- Cross rail in the front frame of a steel tool cabinet, between a wide drawer above and a door and drawers below. 2,000 a year.
- It spans 1,080 mm between two uprights and is welded to them. A centre post 37 mm wide meets it from below, 346 mm from the left upright.
- The fronts above and below it are 50 mm apart; each gap may be 2 to 6 mm.
- Sheet parts behind it begin 31 mm behind the frame's face.
- The door's upper pivot is a screw with an 8 mm shoulder, 15 mm from the left upright and 10 mm behind the face. It passes up through the rail's underside and seats on a steel plate that lies inside the rail. An arm of that plate leaves to the rear.
- Forcing the open door puts 100 N at 328 mm from the pivot: a couple of 33 N m in the horizontal plane.
- Painted with the body.

A closed tube would be stiffer, but the pivot's plate has to go inside and its arm has to come out behind. I fold a channel that is open to the rear: 42 mm high, which leaves 4 mm to the fronts above and below, and 30 mm deep, just short of the parts behind it.

In 1.21 mm DC01 the channel's section modulus against the door's couple is about 550 mm³, so the stress is 33,000 / 550 = 60 MPa. It is laser cut and folded on the brake; 2,000 a year doesn't call for more tooling.

The pivot hole in the lower flange is 9 mm. The 8 mm shoulder passes with room to spare and clamps on the plate, so the screw's tension doesn't squeeze thin sheet. The ends are plain and are butt welded to the uprights.

The part in CadQuery (millimetres):

```python
"""Middle rail. X is measured from the middle of its length, Y back from the frame's face, Z up from its underside."""

import cadquery as cq

FRAME_T = 1.21
WIDTH = 1170
POST_W = 45
RAIL_D = 30
MID_RAIL = 42
OPENING_X = WIDTH / 2 - POST_W
DOOR_X = -535
PIVOT_IN = 10
PIVOT_Y = 10
PIVOT_RAIL_HOLE = 9
PIVOT_X = DOOR_X + PIVOT_IN

height = MID_RAIL
pivot_z = 0

inside = (
    cq.Workplane("XY", origin=(0, FRAME_T, FRAME_T))
    .box(2 * OPENING_X, RAIL_D - FRAME_T, height - 2 * FRAME_T, centered=(True, False, False))
    .edges("|X and <Y")
    .fillet(FRAME_T)
)

pivot_hole = (
    cq.Workplane("XY", origin=(PIVOT_X, PIVOT_Y, pivot_z))
    .circle(PIVOT_RAIL_HOLE / 2)
    .extrude(2 * FRAME_T, both=True)
)

channel = (
    cq.Workplane("XY")
    .box(2 * OPENING_X, RAIL_D, height, centered=(True, False, False))
    .edges("|X and <Y")
    .fillet(2 * FRAME_T)
    .cut(inside)
    .cut(pivot_hole)
)

result = channel
```
